The small control knobs of an outdoor grill have a hard, clear plastic core that lights up. They need a soft ring to hold.

- The core has a shoulder 49.4 mm across (the datum). Above it, the core is 44.0 mm across and narrows evenly to 43.0 at 28 mm.
- A metal cap, 48 mm across, goes on afterwards. Its skirt begins 21 mm above the datum.
- The light below the shoulder must stay visible.
- The knob is pushed in 3 mm and turned half a turn, often with greasy hands. The ring must not slip on the core.
- Sun, rain, frost, and warmth from the firebox behind.
- 12,000 a year, fitted by hand without glue.

Without glue, the ring must hold by its own tension. It is made of silicone, which stays elastic in frost, sun and heat, and its bore is smaller than the core: 42.6 mm at the shoulder and 42.0 at the top. Stretched over the core it is about 3% longer round, and it grips along its full height.

It is 19 mm high, so it stands on the shoulder and ends 2 mm below the cap's skirt, and covers none of the lit part underneath. The wall is 3.2 mm, thick enough to feel soft. Relaxed, the ring is 49 mm across at the bottom and 48.4 at the top, near the diameters of shoulder and cap.

Bore and outside both taper slightly, to follow the core and to leave the mould. The upper outer edge has a radius of 0.8 mm. The ring is compression-moulded, which needs only a simple tool.

CAD program (OpenSCAD, mm):

```openscad
// Small grip. The core's shoulder, the datum, is at z = 24.

$fn = 96;

SMALL_R = 24;

r = SMALL_R;

fillet_r = 0.8;
lean = atan(0.3 / 19);  // the outer wall leans in towards the top

// Centre of the fillet on the outer top edge.
fillet_z = 43 - fillet_r;
fillet_x = r + 0.5 - (fillet_z - 24) * tan(lean) - fillet_r / cos(lean);

steps = 24;

// A half section (radius, height) revolved about z.
rotate_extrude()
    polygon(concat(
        [[r - 2.7, 24], [r + 0.5, 24]],
        [for (i = [0:steps])
            let (a = lean + (90 - lean) * i / steps)
            [fillet_x + fillet_r * cos(a), fillet_z + fillet_r * sin(a)]],
        [[r - 3, 43]]
    ));
```
